At the ringside a robot's battery is swapped by hand, without tools. This part locates the pack on the circuit board. Dimensions are in mm from the floor under the axle, x left, y rear, z up.

- Pack: 38 along x, 15 along y, 20 high, 23 g, centred at (18.5,−32). Its leads leave at the right end, above mid-height; it comes out to the left.
- A hook-and-loop strap, 8 wide and 0.8 thick, runs lengthwise round the pack at y −33.5 and closes at the left.
- Board top: z 12. M3 screws come from below at (3,−19.4) and (30,−19.4), and 2 mm locating pins at (9,−19.4) and (24,−19.4).
- Neighbours: a plug up to x −4.3, a controller up to y −42.8, another plug from y −14.9, and the tyre from x 40.
- A head-on knock throws the pack forward with 13 N.

Make one.

The pack has to leave to the left by hand, so the tray is a channel open at that end, with a small lead-in at its mouth. It is one PETG print, built on its floor.

The pocket gives the pack 0.5 mm of play on each side. The walls are 1.2 mm thick and stand 3.4 mm above the floor, enough to hold the pack's foot. If all 13 N bore on the top edge along 38 mm, the wall's root would see 13 × 3.4 / (38 × 1.2² / 6) = 5 MPa. The strap keeps the pack from tipping over the wall.

The strap needs a way under the pack, so the 2.6 mm floor has a channel 1.4 mm deep, which the printer bridges, and the end wall has a slot.

All fixings lie behind the pack. Two lugs, 6 mm high, each hold an insert for a screw and a seat 4 mm deep for a pin. They end 0.9 mm short of the plug behind.

CAD program (build123d, mm):

```python
"""Battery tray. A channel that is open toward the robot's left side"""

from build123d import *

UP = (Align.CENTER, Align.CENTER, Align.MIN)
DOWN = (Align.CENTER, Align.CENTER, Align.MAX)
INSERT_D, INSERT_L = 4.0, 4.0  # seat of an M3 heat-set insert
DOWEL_D = 2.0
DOWEL_GRIP = 4.0
BOARD_TOP = 12.0
PACK_L = 38.0
PACK_W = 15.0
PACK_XY = (18.5, -32.0)
TRAY_WALL, TRAY_FLOOR, TRAY_H, TRAY_PLAY, TRAY_BOSS_H = 1.2, 2.6, 6.0, 0.5, 6.0
TRAY_SCREWS, TRAY_DOWELS = [(x, -19.4) for x in (3.0, 30.0)], [(x, -19.4) for x in (9.0, 24.0)]
STRAP_Y = -33.5
STRAP_W = 8.0
STRAP_WAY = 1.4
PACK_Z = BOARD_TOP + TRAY_FLOOR


def block(x, y, z, mode=Mode.ADD):
    """A box between the limits x, y and z."""
    with Locations((sum(x) / 2, sum(y) / 2, sum(z) / 2)):
        Box(abs(x[1] - x[0]), abs(y[1] - y[0]), abs(z[1] - z[0]), mode=mode)


def insert_seats(places, depth=INSERT_L + 1.5):
    """Seats for heat-set inserts, each along -z of its place, with a lead-in."""
    with Locations(*places):
        Cylinder(INSERT_D / 2, depth, align=DOWN, mode=Mode.SUBTRACT)
        Cone(INSERT_D / 2, INSERT_D / 2 + 0.3, 0.3, align=DOWN, mode=Mode.SUBTRACT)


def from_below(x, y, z):
    return Location((x, y, z), (180, 0, 0))


TRAY_INSERTS = [from_below(x, y, BOARD_TOP) for x, y in TRAY_SCREWS]

width, end, mouth = PACK_W + 2 * TRAY_PLAY, PACK_XY[0] - PACK_L / 2, PACK_XY[0] + PACK_L / 2
strap = (STRAP_Y - STRAP_W / 2 - 0.5, STRAP_Y + STRAP_W / 2 + 0.5)
with BuildPart() as tray:
    with BuildSketch(Plane.XY.offset(BOARD_TOP)) as plan:
        with Locations((mouth, PACK_XY[1])):
            Rectangle(PACK_L + TRAY_PLAY + TRAY_WALL, width + 2 * TRAY_WALL, align=(Align.MAX, Align.CENTER))
        fillet(plan.vertices().group_by(Axis.X)[0], 1.5)
    extrude(amount=TRAY_H)
    # Two lugs, each for a screw and a dowel
    with BuildSketch(Plane.XY.offset(BOARD_TOP)):
        for screw, dowel in zip(TRAY_SCREWS, TRAY_DOWELS):
            with Locations(((screw[0] + dowel[0]) / 2, screw[1])):
                span, r = abs(screw[0] - dowel[0]), INSERT_D / 2 + 1.6
                SlotCenterToCenter(span, 2 * r)
                Rectangle(span + 2 * r, r + TRAY_WALL / 2, align=(Align.CENTER, Align.MAX))
    extrude(amount=TRAY_BOSS_H)
    # Pocket, with a lead-in at its mouth
    with BuildSketch(Plane.XY.offset(PACK_Z)):
        half = [(end - TRAY_PLAY, width / 2), (mouth - 2, width / 2), (mouth, width / 2 + 0.3)]
        Polygon(*[(x, PACK_XY[1] - y) for x, y in half], *[(x, PACK_XY[1] + y) for x, y in reversed(half)], align=None)
    extrude(amount=TRAY_H, mode=Mode.SUBTRACT)
    # The strap passes under the floor and up through the end wall
    block((end - 2 * TRAY_WALL, end), strap, (BOARD_TOP, BOARD_TOP + TRAY_H), Mode.SUBTRACT)
    block((end, mouth), strap, (BOARD_TOP, BOARD_TOP + STRAP_WAY), Mode.SUBTRACT)
    insert_seats(TRAY_INSERTS, TRAY_BOSS_H)
    with Locations(*[(x, y, BOARD_TOP) for x, y in TRAY_DOWELS]):
        Cylinder(DOWEL_D / 2, DOWEL_GRIP, align=UP, mode=Mode.SUBTRACT)

result = tray.part
```
